- Keeps the metal end of a small motor from touching the live circuit board under it.
- The motor's end is 17 mm across; the board lies 0.5 mm away. The supply is at most 8.4 V.
- Eight pins run from motor to board. Measured from the motor's axis, and seen from the motor towards the board, three of 0.9 mm stand at x 1.5, y -4.5, 0 and 4.5. Five of 0.4 mm stand at y 7.2, x -3, -1.5, 0, 1.5 and 3.
- It must stay in place by itself before the board goes on, and under vibration.
- The motor's surroundings may reach about 100 °C.
- 5,000 a year.

At 8.4 V any sound film insulates, so handling and room decide. Self-adhesive polyester 0.2 mm thick leaves 0.3 mm of air over the board, and it stays on the motor while the board is fitted.

The disc is 17 mm across and covers the whole end. It is cut from the roll with its holes in one stroke of a matched punch and die.

Each hole is 0.3 mm wider than its pin: 1.2 mm for the three thick ones and 0.7 mm for the five thin ones. The film then drops over all eight without careful aiming. Between the thin pins, 1.5 mm apart, 0.8 mm of film remains, and the outermost holes stay about 0.35 mm inside the edge.

The model, in OpenSCAD:

```openscad
// Motor insulator. The upper face, z = 0.2, carries the adhesive and lies on the motor; the board is below.

$fn = 96;

phase_pins = [for (y = [-4.5, 0, 4.5]) [1.5, y]];  // about the motor's axis
phase_pin_d = 0.9;
hall_pins = [for (x = [-3, -1.5, 0, 1.5, 3]) [x, 7.2]];
hall_pin_d = 0.4;
pin_hole_play = 0.3;
insulator_d = 17;  // covers the motor's end, 0.3 over the board
insulator_t = 0.2;

module pin_holes(places, d) {
    for (p = places)
        translate(p) circle(d = d + pin_hole_play);
}

linear_extrude(insulator_t)
    difference() {
        circle(d = insulator_d);
        pin_holes(phase_pins, phase_pin_d);
        pin_holes(hall_pins, hall_pin_d);
    }
```
